Oil is poured into a lubricator's bowl through a hole in its lid, which this part closes. The user will open it while the bowl is under pressure, so it must let the air out safely before it comes free.

- Hole in the cast aluminium lid, measured down from the lid's top face: O-ring seat 12.4 diameter and 2.25 deep, then M12 × 1.5 thread to 12.
- O-ring: 10 × 1.5.
- Bowl pressure up to 25 bar, which pushes outward with 300 N.
- The air line feeds the bowl through a ball valve. The rush of air shuts it when the plug is loosened, and only a bleed of 0.3 mm² stays open.
- Air must start to escape while three full threads still hold.
- Opened and closed often, with a common hand tool.
- Oily, 5 to 50 °C; 3,000 pieces a year.

The danger is a plug that flies out, so the vent has to open early and the thread has to be long. I make the threaded shank 12 mm long and turn the plug from brass, which runs well in the aluminium lid and doesn't rust.

A 3 mm hole runs up from the tip and meets a 2 mm cross hole, 3.8 mm below the shoulder. Its two mouths give 6.3 mm². With the plug tight they lie below the O-ring. About two turns lift it 3 mm: the O-ring is then out of its seat and the mouths stand in the wider seat bore, so air escapes through the 0.2 mm gap round the thread. Some 5 mm of full thread, over three turns, still holds. Round the mouths' rims the gap passes about 2 × π × 2 × 0.2 = 2.5 mm², eight times the 0.3 mm² through which the line still feeds the bowl, so 25 bar falls to about 2. One more turn brings the mouths almost clear of the lid, and nearly all the rest escapes while two turns of thread still hold.

The O-ring sits in a 10 mm relief under the 18 mm head. The head is 12 mm high and has an 8 mm hexagon socket, 7 mm deep. About 3 mm of metal separates the socket's drill point from the vent hole. The outside is painted black.

The model, in CadQuery:

```python
"""Fill plug."""

from math import cos, pi
import cadquery as cq


class Ring:
    """An O-ring and the room that it takes."""

    def __init__(self, bore, cord):
        self.bore = bore
        self.width = 1.5 * cord


class Thread:
    """A screwed joint, measured from its shoulder; its O-ring lies in the relief of the male thread."""

    def __init__(self, d, pitch, length, ring):
        self.d = d
        self.pitch = pitch
        self.length = length
        self.relief = ring.width
        self.root = ring.bore


FILL_THREAD = Thread(12, 1.5, 12, Ring(10, 1.5))
FILL_D = 18
FILL_H = 12
FILL_SOCKET = 8
FILL_SOCKET_H = 7
BLOW_OFF_D, BLOW_OFF_CROSS, BLOW_OFF_Z = 3, 2, -3.8


def turned(*points):
    """A solid about z from its half section (r, z)."""
    return cq.Workplane("XZ").polyline(points).close().revolve(360, (0, 0, 0), (0, 1, 0))


def stud(thread):
    """The outline of a male thread, from its tip up to a shoulder at z = 0."""
    r, lead = thread.d / 2, 0.7 * thread.pitch
    return [
        (r - lead, -thread.length),
        (r, -thread.length + 1.2 * thread.pitch),
        (r, -thread.relief),
        (thread.root / 2, -thread.relief),
        (thread.root / 2, 0),
    ]


def hexagon(across, z, height):
    return cq.Workplane("XY", origin=(0, 0, z)).polygon(6, across / cos(pi / 6)).extrude(height)


def drilled(d, depth):
    """A hole below z = 0 that ends in the drill's point."""
    return turned((0, 0), (d / 2, 0), (d / 2, -depth), (0, -depth - 0.3 * d))


BLOW_OFF_DEPTH = FILL_THREAD.length + BLOW_OFF_Z + 0.5
FILL_OUTSIDE = [*stud(FILL_THREAD), (FILL_D / 2, 0), (FILL_D / 2, FILL_H - 0.5), (FILL_D / 2 - 0.5, FILL_H)]

# the bowl blows off here while the thread still holds
blow_off = (
    drilled(BLOW_OFF_D, BLOW_OFF_DEPTH)
    .rotate((0, 0, 0), (1, 0, 0), 180)
    .translate((0, 0, -FILL_THREAD.length))
)
blow_off_cross = (
    cq.Workplane("XZ", origin=(0, 0, BLOW_OFF_Z))
    .circle(BLOW_OFF_CROSS / 2)
    .extrude(FILL_D / 2, both=True)
)

plug = (
    turned((0, -FILL_THREAD.length), *FILL_OUTSIDE, (0, FILL_H))
    .cut(hexagon(FILL_SOCKET, FILL_H - FILL_SOCKET_H, FILL_H))
    .cut(drilled(FILL_SOCKET, FILL_SOCKET_H + 2).translate((0, 0, FILL_H)))
    .cut(blow_off)
    .cut(blow_off_cross)
)

result = plug
```
